Behind a sewer robot's twin lamp runs a shallow wire channel that has to be closed against 10 m of dirty water. Taking the midpoint between the lamps on the carrier's back face as datum (x across, y up), the carrier is 38 mm high with round ends, 96 mm wide, on a 70 mm wide foot that ends at y -28.5; an O-ring lies in its face round the channel, and four M3 screws at x ±31, y ±14 pass through it into the lamps. A rubber cable boot snaps into a 7 mm hole at y -11.5, the foot stands in a groove that leaves 3.1 mm behind the carrier, and the year's need is 200.

The seal groove is already in the carrier, so all that is missing is a flat, stiff face. A plate cut by laser from 3 mm stainless 316 gives that without machining its surfaces, and resists the sewage.

Three millimetres fits the foot's groove with 0.1 mm to spare. It also takes the M3 countersinks, 1.7 mm deep, with 1.3 mm of straight hole below, so the heads lie flush. Outside water presses the plate onto its O-ring.

The outline follows the carrier, foot included, so no ledge catches debris. The four screw holes and the 7 mm inlet are drilled after cutting; the boot seals on that edge.

The part in FreeCAD (millimetres):

```python
"""Lamp back. z runs back from the carrier, which the code calls the crosspiece."""

import math

import FreeCAD as App
import Part
from FreeCAD import Vector

CLEARANCE = {1.6: 1.8, 2: 2.4, 2.5: 2.9, 3: 3.4, 4: 4.5, 5: 5.5}  # ISO 273 medium
SINK = 2.24  # ISO 10642 head, in thread diameters
LAMP_X = 31
LAMP_Z = 183
BRIDGE_TOP = 156
BRIDGE_SLOT = 1.5
CROSS_R, CROSS_X, FOOT_W = 19, 29, 70
BACK_T = 3
FOOT_Y = BRIDGE_TOP - BRIDGE_SLOT - LAMP_Z
HOUSING_SCREWS = [(0, 14), (0, -14)]
LAMP_SCREWS = [(x, y) for x in (LAMP_X, -LAMP_X) for _, y in HOUSING_SCREWS]
BOOT_Z = -11.5
BOOT_INLET = 7
DOWN = Vector(0, 0, -1)


def drilled(shape, p, d, deep):
    """A plain hole down from p."""
    return shape.cut(Part.makeCylinder(d / 2, deep, p, DOWN))


def countersunk(shape, p, m, deep):
    shape = drilled(shape, p, CLEARANCE[m], deep)
    return shape.cut(Part.makeCone(SINK * m / 2, m / 2, (SINK - 1) * m / 2, p, DOWN))


def crosspiece(thickness):
    foot_x = FOOT_W / 2
    end_x = CROSS_X + CROSS_R
    # where the sides of the foot meet the round ends
    corner_y = -math.sqrt(CROSS_R**2 - (foot_x - CROSS_X) ** 2)

    top_right = Vector(CROSS_X, CROSS_R, 0)
    top_left = Vector(-CROSS_X, CROSS_R, 0)
    corner_right = Vector(foot_x, corner_y, 0)
    corner_left = Vector(-foot_x, corner_y, 0)
    foot_right = Vector(foot_x, FOOT_Y, 0)
    foot_left = Vector(-foot_x, FOOT_Y, 0)

    outline = Part.Wire([
        Part.LineSegment(top_left, top_right).toShape(),
        Part.Arc(top_right, Vector(end_x, 0, 0), corner_right).toShape(),
        Part.LineSegment(corner_right, foot_right).toShape(),
        Part.LineSegment(foot_right, foot_left).toShape(),
        Part.LineSegment(foot_left, corner_left).toShape(),
        Part.Arc(corner_left, Vector(-end_x, 0, 0), top_left).toShape(),
    ])
    solid = Part.Face(outline).extrude(Vector(0, 0, thickness))
    corners = [
        e for e in solid.Edges
        if abs(e.CenterOfMass.z - thickness / 2) < 0.01
        and abs(e.CenterOfMass.y - corner_y) < 0.01
    ]
    return solid.makeFillet(4.2, corners)


back = crosspiece(BACK_T)
for x, y in LAMP_SCREWS:
    back = countersunk(back, Vector(x, y, BACK_T), 3, BACK_T)
back = drilled(back, Vector(0, BOOT_Z, BACK_T), BOOT_INLET, BACK_T)

result = back
Part.show(result)
```
